The winder has a small tray for loose tools. Its floor is 1.5 mm stainless sheet, and its underside must stand 22 mm above the aluminium plate below. Four M4 cap screws run down through the tray into that plate. Design the support that goes round each screw.

Each screw stands at least 12 mm from the tray's nearest side, and the bend there takes up the outer 3 mm. The plate's edge is also 12 mm away at the closest.

A tightened screw pulls with about 2.5 kN. Someone leaning on the tray adds perhaps 100 N. The place is dry and indoors. We need 240 a year.

The support is a column in pure compression with a screw down its middle, so a plain tube does the job. Its length is the 22 mm the tray needs.

For the diameter I want a broad foot under thin sheet. Flat sheet reaches 12 − 3 = 9 mm from the screw, so a 16 mm diameter stays 1 mm clear of the bend. The 4.5 mm bore passes an M4 screw.

Aluminium 6061 is strong enough. Inside its edge chamfers, the end face has about 166 mm², so 2.6 kN presses with 16 MPa. It is also the alloy of the plate it stands on.

It is turned from 16 mm bar, drilled and parted. Both ends have 0.3 mm chamfers, so no burr lifts the tray. The piece is the same both ways up and can't be fitted wrongly.

The part in build123d (millimetres):

```python
"""Tray spacer."""

from build123d import *

LEAD_IN = 0.5
RING_EDGE = 0.3
TRAY_SPACER = [(16, 22)], [(4.5, 22)]


def outline(corners):
    """A polygon; a third number rounds that corner."""
    with BuildSketch(mode=Mode.PRIVATE) as sketch:
        Polygon(*[c[:2] for c in corners], align=None)
        for c in corners:
            if len(c) > 2 and c[2]:
                fillet(sketch.vertices().sort_by_distance((c[0], c[1], 0))[0], c[2])
    return sketch.sketch


def contour(steps, inside=False, edge=LEAD_IN):
    """Radius and z along (diameter, length) steps, with the outside corners chamfered; two diameters make a taper."""
    sign, points, z = -1 if inside else 1, [], 0
    ends = [d if isinstance(d, tuple) else (d, d) for d, _ in steps]
    for k, ((first, last), (_, length)) in enumerate(zip(ends, steps)):
        c = min(edge, 0.3 * length) if first == last else 0
        opens = c and (k == 0 or sign * (first - ends[k - 1][1]) > 2.2 * c)
        closes = c and (k == len(steps) - 1 or sign * (last - ends[k + 1][0]) > 2.2 * c)
        points += [(first / 2 - sign * c, z), (first / 2, z + c)] if opens else [(first / 2, z)]
        z += length
        points += [(last / 2, z - c), (last / 2 - sign * c, z)] if closes else [(last / 2, z)]
    return [p for p, q in zip(points, [None] + points) if p != q]


def length_of(steps):
    return sum(length for _, length in steps)


def turned(steps, bore=None, edge=LEAD_IN, start=0):
    """Revolves outside steps, and those of a through bore, about z."""
    inner = contour(bore, True, min(edge, 0.4)) if bore else [(0, 0), (0, length_of(steps))]
    revolve(Plane.XZ * outline([(r, z + start) for r, z in contour(steps, edge=edge) + inner[::-1]]), Axis.Z)


sizes = TRAY_SPACER
edge = RING_EDGE

with BuildPart() as part:
    turned(*sizes, edge=edge)

result = part.part
```
